Two neighbouring links of a robot's track need a hinge between them. Measured from the middle plane, each side has one knuckle of the following link from 21.3 to 33 mm, bored 3.1 mm, and one of the leading link from 33.3 to 46 mm, bored 3.0 mm. The knuckles are printed resin.

The joint swings through about 70 degrees, twice a lap, in dry dust. When it is locked, up to 200 N crosses from one knuckle to the next on the more loaded side. A fixed guard passes 49.2 mm from the middle plane, and the hinge must never creep out toward it.

Students fit it from the left side with hand tools. We use 86 a year.

I take 3 mm ground stainless rod, because it already has the diameter and surface that the bores want. Apart from a short knurl, it only needs sawing to length, facing and a 0.3 mm chamfer at each end to find the knuckles. At 200 N the shear is 200/7.07 = 28 MPa, low for 303 steel. Bending weighs more. In resin of about 2500 MPa the steel pin bends mostly within (4 × 193000 × 3.98/2500)^¼ = 5.9 mm of the gap between the knuckles. With half of that as the lever, the stress is about 200 × 3/2.65 = 226 MPa. Annealed 303 yields at about 240 MPa, so the rod must be cold-drawn, which yields well above that. The pressure in the 11.7 mm knuckle averages 200/(3 × 11.7) = 5.7 MPa.

The length is 91 mm, so each end sits 0.5 mm inside the link's flank and cannot reach the guard. To stop creep, the last 3.5 mm is knurled up to 3.06 mm. The plain part slips through all four knuckles by hand, and only the final push drives the knurl into the left outer one. The following link turns on the plain part in its looser bores. No clip or head is needed.

The part in FreeCAD (millimetres):

```python
"""Hinge pin. Cut from rod. It slips through the knuckles, and is pressed in until its end lies 0.5 mm inside the left flank and its knurl holds in the left outer knuckle; the knurl is drawn as the band that it raises"""

import FreeCAD as App
import Part
from FreeCAD import Vector

PIN_D, KNURL_D, KNURL_L = 3, 3.06, 3.5  # the pin is knurled on the end that goes in last
LINK_Y = 46
PIN_SUNK = 0.5
HINGE_PIN_L = 2 * (LINK_Y - PIN_SUNK)
EDGE = 0.3


def make_pin(length, d=PIN_D):
    """The knurled end, on the left, is z = 0; the knurl is added below"""
    pin = Part.makeCylinder(d / 2, length)
    return pin.makeChamfer(d / 10, [e for e in pin.Edges if isinstance(e.Curve, Part.Circle)])


pin = make_pin(HINGE_PIN_L)
knurl = Part.makeCylinder(KNURL_D / 2, KNURL_L - EDGE, Vector(0, 0, EDGE))

result = pin.fuse(knurl).removeSplitter()
Part.show(result)
```
